A rotary table's worm runs in this carrier, which turns in the housing to take up tooth wear without draining oil. Distances run inward from the housing's outer seat face; 0° points at the worm wheel, 90° up.
- Housing: 80 H7 bores at 0 to 50 and 188 to 228 mm; a 130 mm round room outside.
- Worm: axis 3 mm above the bores' at mid-setting; thread 55.1 mm across, inserted from outside.
- Bearings: 62 mm cups at 11 to 42 mm, clamped by an M64 x 1.5 nut with a 65 mm head; 37 mm needle cup at 207 to 227 mm.
- Wheel: 252 mm across, 34 mm wide, axis at 130 mm, 144 mm away.
- Clamp screws: M8 at 15°, 90° and 165°, 110 mm circle.
- Adjusting screws: two M8, pushing towards the wheel, 44 mm above and below the bores' axis, 5 mm outside the seat face.
- Worm thrust: 11.6 kN.
- Oil inside, grease outside.
- 60 a year.

Because the worm sits 3 mm off the carrier's centre, turning the carrier moves it towards the wheel. Slots in the flange allow 8° each way, or 3 x sin 8° = 0.42 mm.

The body is turned from C45, then bored off centre. The outside and both bearing seats are ground.

The wheel dips into the 80 mm barrel over 2 x √(126² - 104²) = 142 mm, so a 150 mm window is milled there. Its floor, 15 mm from the axis, still clears the wheel at full swing. The bore behind the cups is 56 mm, just enough for the 55.1 mm worm to pass.

A 10 mm flange seats on the housing. Thrust one way presses it on; the other way, three M8 screws take 11.6/3 = 3.9 kN each on average. Two notches in its edge give the adjusting screws shoulders to turn it either way. An O-ring near the flange parts oil from grease.

CAD program (build123d, mm):

```python
"""Worm carrier. Turning it in its slots moves the worm into the wheel and takes up the backlash.

Z runs outward along the bores' axis, from 0 abreast of the wheel's axis; the housing's seat face is at Z = 130.
X points at the wheel and Y up. Names that end in _X hold places along Z.
"""

from math import dist
from build123d import *

CLEAR = {3: 3.4, 5: 5.8, 6: 6.6, 8: 9, 10: 11, 16: 17.5}
GLAND_W = 4
GLAND_DEPTH = 2.5
CLOSE_SLIP = 0.01
PEDESTAL_X = (-98, -58)
THREAD_L = 70
WORM_BEARING = (30, 62, 17.25)
CUP_X = (102, 105)
CUP_D, CUP_W, NEEDLE_BEARING, NEEDLE_X = WORM_BEARING[1], 14, (30, 37, 20), -97
NEEDLE_SEAT_D = NEEDLE_BEARING[1] - 0.03  # N6, at its lower limit
CARRIER_D, CARRIER_BORE, CARRIER_X, ECCENTRIC = 80, 56, 130, 3
CARRIER_GLAND_X = 112
CARRIER_DRILL = 44
CARRIER_FLANGE, CARRIER_T, CARRIER_CIRCLE, CARRIER_SWING = 126, 10, 110, 8
CARRIER_END, CARRIER_ANGLES = CARRIER_X + CARRIER_T, (15, 90, 165)  # the flange's outer face; the clamp screws' angles
WINDOW_L, WINDOW_FLOOR = 150, 15
SHOULDER_AT, SHOULDER_R = (-32, 30), 5.5  # the flange's notches, on which the adjusting screws bear
RING_THREAD = (64, 1.5)
RING_THREAD_X = (123, 132)
RING_HEAD_D = 65
RING_X = (CUP_X[1] + CUP_W, 147)
RING_RELIEFS = [(RING_THREAD[0] + 0.5, RING_THREAD_X[0], RING_X[0] + 1), (CUP_D - 0.4, RING_THREAD_X[1] - 2, RING_THREAD_X[1] + 0.5)]


def relief(before, after, root, z0, z1):
    """A groove between two diameters, going up."""
    return [(before / 2, z0), (root / 2, z0), (root / 2, z1), (after / 2, z1)]


def gland(d, bore, z, depth=GLAND_DEPTH):
    """An O-ring's groove in a spigot."""
    return relief(d, d, bore - 2 * depth, z - GLAND_W / 2, z + GLAND_W / 2)


def broken(*corners):
    """A turned outline of (r, z); a third number chamfers that corner."""
    points = []
    for k, (r, z, *size) in enumerate(corners):
        if not size:
            points.append((r, z))
            continue
        for near in (corners[k - 1], corners[(k + 1) % len(corners)]):
            share = size[0] / dist((r, z), near[:2])
            points.append((r + share * (near[0] - r), z + share * (near[1] - z)))
    return points


CARRIER_OUTSIDE = broken(
    ((CARRIER_D - CLOSE_SLIP) / 2, PEDESTAL_X[0], 1.5), *gland(CARRIER_D - CLOSE_SLIP, CARRIER_D, CARRIER_GLAND_X),
    ((CARRIER_D - CLOSE_SLIP) / 2, CARRIER_X), (CARRIER_FLANGE / 2, CARRIER_X, 0.5), (CARRIER_FLANGE / 2, CARRIER_END, 0.5),
    (0, CARRIER_END), (0, PEDESTAL_X[0]))
CARRIER_INSIDE = broken(
    (RING_HEAD_D / 2 + 0.7, CARRIER_END), (RING_HEAD_D / 2, CARRIER_END - 1.5), (RING_HEAD_D / 2, RING_THREAD_X[1]),
    (RING_THREAD[0] / 2, RING_THREAD_X[1]), *relief(RING_THREAD[0], CUP_D, *RING_RELIEFS[0]),
    (CUP_D / 2, CUP_X[0] - CUP_W), (CARRIER_BORE / 2, CUP_X[0] - CUP_W), (CARRIER_BORE / 2, -THREAD_L / 2 - 3),
    (CARRIER_DRILL / 2, -THREAD_L / 2 - 3), (CARRIER_DRILL / 2, 2 - WINDOW_L / 2), (NEEDLE_SEAT_D / 2, 2 - WINDOW_L / 2),
    (NEEDLE_SEAT_D / 2, NEEDLE_X), (NEEDLE_SEAT_D / 2 + 0.3, PEDESTAL_X[0]), (0, PEDESTAL_X[0]), (0, CARRIER_END))
CUT = Mode.SUBTRACT


def turned(outline):
    with BuildPart() as body:
        with BuildSketch(Plane.XZ):
            Polygon(*outline, align=None)
        revolve(axis=Axis.Z)
    return body.part


def block(xs, ys, zs, mode=Mode.ADD):
    with Locations((xs[0], ys[0], zs[0])):
        Box(xs[1] - xs[0], ys[1] - ys[0], zs[1] - zs[0], align=Align.MIN, mode=mode)


with BuildPart() as carrier:
    add(turned(CARRIER_OUTSIDE))
    with Locations((0, ECCENTRIC)):
        add(turned(CARRIER_INSIDE), mode=CUT)
    block((WINDOW_FLOOR, CARRIER_D), (-CARRIER_D, CARRIER_D), (-WINDOW_L / 2, WINDOW_L / 2), CUT)
    with BuildSketch(Plane.XY.offset(CARRIER_X)):
        for angle in CARRIER_ANGLES:
            with BuildLine(mode=Mode.PRIVATE):
                swing = CenterArc((0, 0), CARRIER_CIRCLE / 2, angle - CARRIER_SWING, 2 * CARRIER_SWING)
            SlotArc(swing, CLEAR[8])
        with Locations(SHOULDER_AT):
            notch = RectangleRounded(CARRIER_D, CARRIER_D, SHOULDER_R, align=(Align.MAX, Align.MIN))
        mirror(notch, Plane.XZ)
    extrude(amount=CARRIER_T, mode=CUT)

result = carrier.part
```
